Dust must stay out of a slider's top slot, which is 11 wide and 530 long, while a table moves along it. We want a still strip that lies over the slot and passes through the table.

Two magnet strips, 1.5 wide with centres 14.4 apart, lie flush in the body's top and should draw it down. The table's passage is 17 wide and 1.5 high, with its floor 3 above the body. Guides at the table's ends lift the strip 3.6, and a holder over each, with a curved underside 0.25 above the strip, lays it down again. It crests 15.8 from the table's middle and must lie flat again 37 from it, on both sides.

At each end of the body a clamp 5.2 wide holds it, centred 2.8 beyond the body, between two M2.5 screws 19.5 apart. The bend travels along the strip on every stroke, for years. 10,000 a year.

Every stroke bends the strip up and back, so fatigue sets the thickness. A rise of 3.6 within 21.2 mm takes two opposed curves of 32 mm radius and 19 degrees, with a short straight between. At 0.1 thick the stress is 193,000 × 0.1/64 = 300 MPa. Strip of 0.2 would see 600, above the 550 or so that I expect hard strip to endure; that limit is still to be tested.

Hard-rolled 301 stainless is springy, does not rust and is magnetic enough for the strips to hold.

It is 16 wide: 2.5 over the slot's edge on each side, covering the magnets, and 0.5 clear of the passage's walls. It also passes between the clamp screws, so there are no holes to start a crack. It is sheared to length, about 540.4 flat, from strip bought with rounded edges.

CAD program (build123d, mm):

```python
"""Seal band, drawn with the table at one end of its stroke. The origin is at the table's middle, 33 below the body's top."""

from math import cos, radians, sin
from build123d import *

BODY_L = 530
BODY_H = 33
FOOT_L = 49
BAND_W, BAND_T = 16, 0.1
BAND_LIFT, BAND_R, BAND_ANGLE = 3.6, 32, 19  # an elastic wave of 300 MPa that travels with the table
BAND_SLANT = (BAND_LIFT - (2 * BAND_R + BAND_T) * (1 - cos(radians(BAND_ANGLE)))) / sin(radians(BAND_ANGLE))
BAND_SPAN = (2 * BAND_R + BAND_T) * sin(radians(BAND_ANGLE)) + BAND_SLANT * cos(radians(BAND_ANGLE))
TROUGH_X = 37  # from the table's middle to where the band lies down
CREST_X = TROUGH_X - BAND_SPAN
CLAMP_OFFSET = 2.8
BAND_L = BODY_L + 2 * CLAMP_OFFSET + 4
PLATE_T = 7
NUT_NOSE = 7.5  # the table stops where its drive nut's nose meets a rubber bumper at the body's end
BUMPER_L = 6
BUMPER_SEAT = 1
X_HOUSING = PLATE_T + BODY_L
X_MIDDLE = PLATE_T + BODY_L / 2
X_STOP = X_HOUSING + BUMPER_SEAT - BUMPER_L
X_NUT = X_STOP - NUT_NOSE
X_TABLE = X_NUT - FOOT_L / 2
BAND_TAILS = [BAND_L / 2 + way * (X_MIDDLE - X_TABLE) for way in (-1, 1)]


def band_side(length):
    """The band from the table's middle outward, seen from the side: over the guide and down onto the body."""
    with BuildSketch() as side:
        with BuildLine():
            ends = []
            for t in (0, BAND_T):
                crest = JernArc((CREST_X, BODY_H + BAND_LIFT + t), (1, 0), BAND_R + t, -BAND_ANGLE)
                slant = PolarLine(crest @ 1, BAND_SLANT, -BAND_ANGLE)
                trough = JernArc(slant @ 1, slant % 1, BAND_R + BAND_T - t, BAND_ANGLE)
                ends.append((Line(crest @ 0, crest @ 0 - (CREST_X, 0)) @ 1, Line(trough @ 1, (length, BODY_H + t)) @ 1))
            for under, over in zip(*ends):
                Line(under, over)
        make_face()
    return side.sketch


with BuildPart() as band:
    for turn, tail in zip((180, 0), BAND_TAILS):
        extrude(Rot(0, 0, turn) * (Plane.XZ * band_side(tail)), BAND_W / 2, both=True)

result = band.part
```
